Two rear legs of a welded bench, both 50 mm square steel tube, stand 486 mm apart face to face. A rail is wanted between them to brace them and to hold the back edge of a computer shelf. The shelf is 3 mm steel and meets the rail's front face at mid-height; the rail's share of the computer is 35 N. Both ends will be closed by the legs when the frame is welded, and the frame is then powder coated. We build 25 benches a year, one such rail in each.

Strength doesn't set the section here. Even with 35 N at mid-span, 35 x 486/4 = 4,250 N mm gives about 0.5 MPa in a 50 x 50 x 3 mm tube. I choose that tube because it is as wide as the legs, so front and back faces lie flush, and because its flat front gives the shelf's edge a face to be welded to.

The rail is S235, sawn square to 486 mm. Once both ends are welded shut, hot gas would have no way out and would blow through the last of the weld. One 4.5 mm hole in the middle of the lower wall vents it, facing the floor where it isn't seen.

CAD program (FreeCAD, mm):

```python
"""Bay rail."""

import FreeCAD as App
import Part
from FreeCAD import Vector

RIGHT = Vector(1, 0, 0)
DOWN = Vector(0, 0, -1)

TUBE, TUBE_WALL, TUBE_R = 50, 3, 5
RACK_BAY = 486  # EIA-310 asks 483.4 between the legs; the rest is room for welding and coat
VENT_D = 4.5  # lets the gas out of a tube while it is welded


def rounded_bar(length, width, radius):
    bar = Part.makeBox(length, width, width, Vector(-length / 2, -width / 2, -width / 2))
    long_edges = [e for e in bar.Edges if abs(e.tangentAt(e.FirstParameter).dot(RIGHT)) > 0.99]
    return bar.makeFillet(radius, long_edges)


def square_tube(length):
    outside = rounded_bar(length, TUBE, TUBE_R)
    inside = rounded_bar(length, TUBE - 2 * TUBE_WALL, TUBE_R - TUBE_WALL)
    return outside.cut(inside)


def vented_rail(length):
    vent = Part.makeCylinder(VENT_D / 2, TUBE, Vector(0, 0, 0), DOWN)
    return square_tube(length).cut(vent)


def make_bay_rail():
    return vented_rail(RACK_BAY)


result = make_bay_rail()
Part.show(result)
```
